This ring wheel rolls on the floor and measures a robot's travel; it drives an encoder through a toothed ring pulley.

- Datum: the face against which the pulley seats; outboard is positive.
- Bearing: thin-section, 125 outside and 13 wide. Its outer ring turns with the wheel and lies from −3 to +10.
- Pulley on the inboard side: a recess of 134 diameter, 3.2 deep, and four M4 screws on a 148 circle. It must run true with the bearing.
- Tyre: an O-ring of 250 bore and 6 cord, with a running diameter of 270.
- The robot's drive wheel turns 22 outboard of the datum.
- A bearing hub and a shaft pass through the middle; keep 110 clear.
- Load: about 40 N on the floor.
- Indoors, two a year.

Any runout between tyre, bearing and pulley becomes a false reading. All three seats are therefore turned in one chucking, from a sawn disc of 6061.

The pulley centres on a spigot of 133.95, which leaves 0.05 of play in its recess. The bearing bore is 124.98, a light press for an outer ring that turns. A lip of 119 bore stops the ring on the outboard side.

The rim is 263 across and 10 wide. Its round groove has a floor of 258, so the 250 O-ring is stretched by 3% and holds itself. The cord stands 3.5 proud and makes the 270 running diameter.

With 40 N on it the wheel can be thin. Only a boss of 164 diameter is 13 thick; it backs the lip and gives the four M4 threads their length. That leaves 9 mm to the drive wheel.

The part in OpenSCAD (millimetres):

```openscad
// Odometer wheel.

$fn = 96;

EDGE = 0.5;
eps = 0.01;

RING_BEARING = [100, 125, 13, 108];  // 61820
BORE_FIT = 0.02;
ODO_D = 270;
ODO_CORD = 6;
ODO_RIM_D = 263;
ODO_RIM_W = 10;
ODO_BOSS_D = 164;
ODO_W = 13;
// centres the ring pulley; turned in one chucking with the bearing seat and the tyre's groove
ODO_SPIGOT_D = 134;
ODO_SPIGOT_L = 3;
ODO_SPIGOT_PLAY = 0.05;
PULLEY_PCD = 148;
ring_seat = RING_BEARING[2] - ODO_SPIGOT_L;

spigot_r = (ODO_SPIGOT_D - ODO_SPIGOT_PLAY) / 2;
rim_r = ODO_RIM_D / 2;
boss_r = ODO_BOSS_D / 2;
seat_r = (RING_BEARING[1] - BORE_FIT) / 2;
lip_r = (RING_BEARING[1] - 6) / 2;

// Half the section of a turned piece as [radius, z]: up the outside, down the inside, with its edges broken.
module turned_outline() {
    polygon([
        // spigot
        [spigot_r - EDGE, -ODO_SPIGOT_L],
        [spigot_r, -ODO_SPIGOT_L + EDGE],
        [spigot_r, 0],
        // rim
        [rim_r - EDGE, 0],
        [rim_r, EDGE],
        [rim_r, ODO_RIM_W - EDGE],
        [rim_r - EDGE, ODO_RIM_W],
        // boss
        [boss_r, ODO_RIM_W],
        [boss_r, ODO_W - EDGE],
        [boss_r - EDGE, ODO_W],
        // lip over the bearing
        [lip_r + EDGE, ODO_W],
        [lip_r, ODO_W - EDGE],
        [lip_r, ring_seat + EDGE],
        [lip_r + EDGE, ring_seat],
        // bearing seat
        [seat_r, ring_seat],
        [seat_r, -ODO_SPIGOT_L + EDGE],
        [seat_r + EDGE, -ODO_SPIGOT_L]
    ]);
}

difference() {
    rotate_extrude($fn = 360)
        difference() {
            turned_outline();
            // groove for the cord tyre
            translate([(ODO_D - ODO_CORD) / 2, ODO_RIM_W / 2])
                circle(d = ODO_CORD);
        }

    // pulley screws
    for (a = [45 : 90 : 315])
        rotate([0, 0, a])
            translate([PULLEY_PCD / 2, 0, -eps])
                cylinder(d = 4, h = ODO_W + 2 * eps);
}
```
